A robot joint's gear drives the next link through a plate, and that plate is yours. Datum: the link's face is z = 0, z runs toward the gear, and angles run round the axis.

Link side: a centring bore 160 across and at least 4.5 deep; 24 M6 threads on a 184 circle, every 15° from 7.5°, tightened to 10 N m; a 6 mm dowel on the same circle at 90°.

Gear side: an output flange 196 across with a recess 170 across and 4 deep; clearance holes on the same 24 places; M3 threads on the 184 circle at 0° and 180°, to hold the plate while the joint is off its link.

The plate also carries a bonded cable tube, 30 outside and 27 inside, on the axis. A spinning nose begins 26.5 beyond the gear's flange face. A rubber wiper in the joint's housing rubs on the plate's rim, 196 across, at z = 2.5 to 3.5. Grease must stay in.

Torque: 940 N m standing, 1,530 N m peak. 600 a year.

Torque crosses both faces by friction. An M6 at 10 N m pulls about 10 / (0.2 × 0.006) = 8.3 kN, so 24 of them hold 24 × 8.3 × 0.15 × 0.092 = 2.7 kN m at a friction of 0.15, well over the peak. The dowel hole, 6.03 mm, only sets the angle.

The plate is turned from 6061-T6, because every centring feature is round and shares one axis. It is 8 mm thick under the bolts. Its rim, 196 mm across, is turned smooth for the wiper. A 4 mm spigot of 159.9 mm enters the link, and a 3.5 mm one of 169.9 mm enters the gear's recess without touching bottom.

The middle is closed round the tube, and anaerobic flange sealant between plate and gear shuts the joint round the recess; together they keep the grease in. This sealant lets metal meet metal and sets hard, so the face keeps its clamping and its friction; a soft silicone would cost both. A hub 40 mm across rises to z = 21, so the tube has 19 mm of bonded seat and the spinning nose stays clear.

Two countersunk holes take the M3 screws, whose heads stay below the link face.

CAD program (CadQuery, mm):

```python
"""Large output plate."""

import cadquery as cq

LEAD = 0.5  # lead-in chamfer of bores and spigots
SLIP = 0.03
CLEAR = {3: 3.4, 6: 6.6}
SUNK_SEAT = 7.2

SPIGOT = 4  # pilot of every link face
tube, tube_wall, tube_z = 30, 1.5, 2
play = 0.1
pcd, bolts, screw, dowel = 184, 24, 6, 6
plate = 8
race_z = plate + 5

rim, pilot, hat = 196 / 2, (160 - play) / 2, (170 - play) / 2
hub, seat, hole = 40 / 2, tube / 2, tube / 2 - tube_wall + 0.1
face, top = race_z - 1.5, race_z + 8

output_plate_outline = [
    (hole, 0), (pilot - 7, 0), (pilot - 5, -SPIGOT), (pilot - LEAD, -SPIGOT), (pilot, LEAD - SPIGOT), (pilot, 0),
    (rim - LEAD, 0), (rim, LEAD), (rim, plate), (hat, plate), (hat, face - LEAD), (hat - LEAD, face),
    (hub, face), (hub, top - LEAD), (hub - LEAD, top), (seat + LEAD, top), (seat, top - LEAD), (seat, tube_z), (hole, tube_z),
]

# Closes the gear, centres it on the next link and carries the cable tube.
output_plate = cq.Workplane("XZ").polyline(output_plate_outline).close().revolve(360, (0, 0, 0), (0, 1, 0))

# Link bolts: their friction alone carries three times the standing torque of arm and payload.
flange_top = cq.Workplane("XY", origin=(0, 0, plate))
output_plate = (
    output_plate.copyWorkplane(flange_top)
    .polarArray(pcd / 2, 180 / bolts, 360, bolts)
    .hole(CLEAR[screw], plate)
    .copyWorkplane(flange_top)
    .pushPoints([(0, pcd / 2)])
    .hole(dowel + SLIP, plate)
)

# Two sunk screws keep it on the gear while the joint is off its link.
from_below = cq.Workplane(cq.Plane(origin=(0, 0, 0), xDir=(1, 0, 0), normal=(0, 0, -1)))
output_plate = (
    output_plate.copyWorkplane(from_below)
    .pushPoints([(pcd / 2, 0), (-pcd / 2, 0)])
    .cskHole(CLEAR[3], SUNK_SEAT, 90, plate)
)

result = output_plate
```
